Each aileron of a small aircraft is turned by a pushrod under the wing. Something must connect rod and aileron.

- The rod's ball link is held by an M2 screw and nut. Its hole must lie 24 mm straight below the hinge line.
- The aileron offers a solid nylon block, 5 mm wide and from 2.5 to 17.5 mm behind the hinge line, open from below up to that line. A slot will be cut in it to suit.
- The aileron's skin is about 8 mm below the hinge line.
- The servo can push or pull with 47 N, along the flight direction. The ball's centre sits 3 mm off the face it is screwed to.
- Play here is felt as play in the aileron.

Two go on each aircraft, so 80 a year.

The hole belongs directly under the hinge line, but the block lies behind it. That gives a flat lever that leans forward as it goes down, which the laser cuts from 2 mm aluminium 6061-T6.

Its foot is 12 mm long, from 4 to 16 mm behind the hinge line, and reaches up to that line for the most glue area the block allows. The shoulder starts 9 mm below the line, just outside the skin, so the forward lean never meets the aileron.

At the shoulder the plate is 10.6 mm wide. There 47 N × 15 mm gives 705 N·mm on 37 mm³, or 19 MPa. Strength is ample; the 2 mm serves stiffness against the offset ball, and gives screw and nut a firm seat.

The link's hole is drilled to 2.1 mm after cutting, because a loose M2 screw would add play. The outer corners near it are rounded to 2.5 mm.

The part in CadQuery (millimetres):

```python
"""Aileron horn. The link's hole is the origin; x points aft, z up, and the hinge line lies at x = 0, z = 24."""

import cadquery as cq

ARM_THICK = 2
LINK_HOLE = 2.1
HORN_FOOT = (4, 16)  # behind the hinge line; it reaches up to that line
HORN, NECK = 24, 15  # heights of the hinge line and of the front shoulder above the link's hole

front, back = HORN_FOOT
horn = (
    cq.Workplane("XZ")
    .polyline([(-3.2, -3.2), (2, -3.2), (back, NECK + 2), (back, HORN), (front, HORN), (front, NECK), (-3.2, 2)])
    .close()
    .extrude(ARM_THICK / 2, both=True)
    .edges("|Y")
    .filter(lambda e: e.Center().z < 3)
    .fillet(2.5)
)
horn = horn.cut(cq.Workplane("XZ").circle(LINK_HOLE / 2).extrude(ARM_THICK, both=True))

result = horn
```
